A robot's hand shows its state by a glowing line round its edge. Six lamps on an inside board must light it. Heights are above the tool flange's sealing face; radii are from the hand's axis.

- Lamps: at radius 26.5, every 60° from 0°, shining down from height 7.1. Their board, of radius 30, stands on the tool flange.
- Hand body: outside radius 42.7, with a step of radius 40.2 from height 0 to 3. At each lamp the step has a slot 18 mm wide.
- Tool flange: its pilot, radius 31.5, rises to height 2. At each lamp it has a notch 12 mm wide, down to height 0.5 and in to radius 22.5.
- Flange and body must meet metal to metal.
- An O-ring of 81 mm bore and 1 mm cord lies on the flange's face and seals the line.
- Between the lamps, at radius 36.7, M4 screws pass.
- IP54; knocks from bins. 1000 a year.

Light has to go down, turn outward and spread, all within 7 mm of height. One clear moulding does this: a ring with six guides grown inward from it. Polycarbonate is clear and takes knocks.

Each guide starts 0.7 mm under its lamp and drops to a 45° face. Polycarbonate reflects totally beyond about 39°, so that face needs no coating for light that comes straight down; light that meets it leaning inward by more than 6° leaks out. A bar 2 mm thick then fans from 4 mm wide to 16 mm at the ring, inside the 18 mm slot. The six fans feed 38 % of the ring directly; the 26 mm between them glow only by scattered light, and so are dimmer. The M4 screws pass between the fans.

The ring runs from height 0.2 to 3. Its 0.2 mm gap keeps it off the flange, so the metal faces meet. A rebate 0.8 mm above the flange squeezes the 1 mm O-ring by 20 %, behind a skirt 1 mm thick.

The ring goes onto the flange before the lamps' board, which covers the guides. Glue then holds the ring to the body's step as the hand is closed. The O-ring seals only below the ring, and the slots break the step, so the glue must also run unbroken round the ring's top face. Once it has set, the board can't come out past the guides.

The guides' sides have 1° of draft, and so have the ring's bore and the inside of its skirt: upright, they would drag on the mould. The outside is frosted, and frost scuffs more easily as it leaves the mould, so that wall has 2°, 0.1 mm over its 2.8 mm.

The model, in build123d:

```python
"""Light ring. The flange's sealing face, height 0 in the brief, is at z = -42. Clear, and frosted outside. Each of its six guides takes the light 0.7 mm under a lamp, turns it outward and fans it into the ring."""

from types import SimpleNamespace as Sizes
from build123d import *

SPACERS = (18, 6, 8)
END_R = 42.7
LIGHT_TOP = -39
LIGHT_BOTTOM = -42
LIGHT_R = 40.2
LAMPS = 6
LAMP_R = 26.5
LIGHT_GUIDE = Sizes(mouth=(24.9, 27.4), top=-35.6, widths=(4, 17), air=0.2)  # radii and height of its mouth under a lamp; widths there and 41 from the axis; where the fan meets the ring's bore it is 16 wide
LIGHT_SEAL = 81, 1  # O-ring under the light ring
RING_DRAFT = 0.0175, 0.035  # of the ring's plain and frosted walls, per mm of height: 1 and 2 degrees
IO_BOARD_Z = LIGHT_BOTTOM + 2 + SPACERS[1]


def broken(corners):
    """An outline with its chamfers: a corner's third number is the size of its chamfer."""
    points = []
    for before, corner, after in zip(corners[-1:] + corners, corners, corners[1:] + corners[:1]):
        here = Vector(*corner[:2])
        ends = [here + (Vector(*p[:2]) - here).normalized() * corner[2] for p in (before, after)] if len(corner) > 2 else [here]
        points += [(p.X, p.Y) for p in ends]
    return points


def sketch_of(corners, plane=Plane.XZ):
    """A sketch from corners; on XZ these are (radius, height) of a turned piece."""
    with BuildSketch(plane) as sketch:
        with BuildLine():
            Polyline(broken(corners), close=True)
        make_face()
    return sketch.sketch


def light_ring_outline():
    """It stays clear of the flange, which seats on metal; an O-ring lies in its rebate. Outside and bore are drafted to leave the mould's upper half, the rebate its lower."""
    bore, skirt, low, gland = LIGHT_R + 0.15, END_R - 1, LIGHT_BOTTOM + 0.2, LIGHT_BOTTOM + 0.8 * LIGHT_SEAL[1]
    plain, frosted = RING_DRAFT
    return [(skirt + plain * (gland - low), low), (END_R, low), (END_R - frosted * (LIGHT_TOP - low), LIGHT_TOP),
            (bore + plain * (LIGHT_TOP - gland), LIGHT_TOP), (bore, gland), (skirt, gland)]


def light_guide_section():
    """From the ring inward along its underside, up the 45 degree mirror to the mouth, and back."""
    (inner, outer), (bore, floor), roof = LIGHT_GUIDE.mouth, light_ring_outline()[4], LIGHT_TOP - LIGHT_GUIDE.air
    return [(bore + 0.5, floor), (outer, floor), (inner, floor + outer - inner), (inner + 0.1, LIGHT_GUIDE.top), (outer - 0.1, LIGHT_GUIDE.top), (outer, roof), (bore + 0.5, roof)]


near, far = (width / 2 for width in LIGHT_GUIDE.widths)
with BuildPart() as ring:
    with BuildSketch(Plane.XY.offset(LIGHT_BOTTOM)), PolarLocations(0, LAMPS):
        Polygon((LAMP_R - 3, near), (LAMP_R - 3, -near), (LAMP_R - 1, -near), (LIGHT_R + 0.8, -far), (LIGHT_R + 0.8, far), (LAMP_R - 1, near), align=None)
    extrude(amount=IO_BOARD_Z - LIGHT_BOTTOM, taper=1)
    revolve(sketch_of(light_guide_section()), Axis.Z, mode=Mode.INTERSECT)
    revolve(sketch_of(light_ring_outline()), Axis.Z)

result = ring.part
```
